Four of these lie under the upper run of a steel rod belt that sifts beach sand. They support the belt, and they also suspend a vibrating bar.

Distances run up the belt from the lower shaft's axis; heights are from the top of two fixed crossbars.

- Fixed crossbars, 25.4 wide, at 125 and 470, each with an M5 thread for every rail.
- The vibrating bar hangs under the rails at 280, also with M5 threads. Bar and motor weigh 2 kg; the motor gives 450 N at 4500 rpm (75 Hz). On its supports the bar's natural frequency must stay well below that.
- Belt rods of 7 mm pass at 0.22 m/s with their undersides at height 18.2. Nothing may catch them.
- The belt turns round shafts at 0 and 552.
- Load: about 14 kg of sand and belt over all four.
- Wet, salty sand; no lubrication.
- 160 a year.

This is a sliding rail and a spring in one, which points to acetal: it runs dry against steel and is soft enough to flex. Each rail is sawn from bar 15.9 wide and 17.5 high, then drilled, countersunk and milled thinner from below between its screws.

Between the crossbars, 345 apart, one rail of full height would give about 23 N/mm at the vibrating bar if it were pinned, and four with 2 kg would give 34 Hz. But each screw pulls the rail flat on a crossbar 25.4 wide, which holds it nearly clamped: about 95 N/mm a rail, 380 N/mm for four, and 69 Hz. The bar would miss its need and run close to resonance at 75 Hz. So the rail's underside is milled away 7.5 deep from 138 to 267 and from 293 to 457, which leaves 10 of height there and the full height at the screws. Four then give at most 125 N/mm, or 40 Hz. The inner corners of both cuts have a radius of 3, because acetal that flexes 75 times a second can crack from a sharp notch. Aluminium of the same shape would be about 25 times stiffer and land near 200 Hz, so the bar would hardly move.

The height leaves 0.7 below the rods, so the belt settles on the rail as it sags. Three M5 countersunk screws, at 125, 280 and 470, sit just under the surface in 11.8 mm sinks. The rail is 452 long and stops 50 short of each shaft axis, clear of the belt's turn.

The model, in FreeCAD:

```python
"""Wear rail. Carries the belt's rods between the shafts, and is the shaker bar's leaf spring; y runs up the belt from the lower shaft."""

import FreeCAD as App
import Part
from FreeCAD import Vector

CLEAR = {3: 3.4, 4: 4.5, 5: 5.5, 6: 6.6, 8: 9, 10: 11, 12: 13}
PITCH = 12.7
BELT_SPAN = 43.5 * PITCH
RAIL = 15.875
RAIL_HIGH = 17.462
RAIL_START = 50
TIES = (125, 470)
SHAKER_BAR = 280
RAIL_SCREWS = (*TIES, SHAKER_BAR)
RAIL_SINK = 11.8
WAISTS, WAIST_DEEP, WAIST_R = ((138, 267), (293, 457)), 7.5, 3  # milled out of the underside between the screws, so that the rail flexes


def turned(profile, at):
    """Revolves (radius, height) points about the vertical through a point."""
    points = [at + Vector(r, 0, z) for r, z in profile]
    face = Part.Face(Part.makePolygon(points + points[:1]))
    return face.revolve(at, Vector(0, 0, 1), 360)


part = Part.makeBox(RAIL, BELT_SPAN - 2 * RAIL_START, RAIL_HIGH, Vector(-RAIL / 2, RAIL_START, 0))

for y0, y1 in WAISTS:
    waist = Part.makeBox(RAIL, y1 - y0, 2 * WAIST_DEEP, Vector(-RAIL / 2, y0, -WAIST_DEEP))
    corners = [e for e in waist.Edges if abs(e.CenterOfMass.x) < 1e-6]
    part = part.cut(waist.makeFillet(WAIST_R, corners))

for y in RAIL_SCREWS:
    part = part.cut(turned([(0, 0), (CLEAR[5] / 2, 0), (CLEAR[5] / 2, RAIL_HIGH - (RAIL_SINK - CLEAR[5]) / 2), (RAIL_SINK / 2, RAIL_HIGH), (0, RAIL_HIGH)], Vector(0, y, 0)))

result = part
Part.show(result)
```
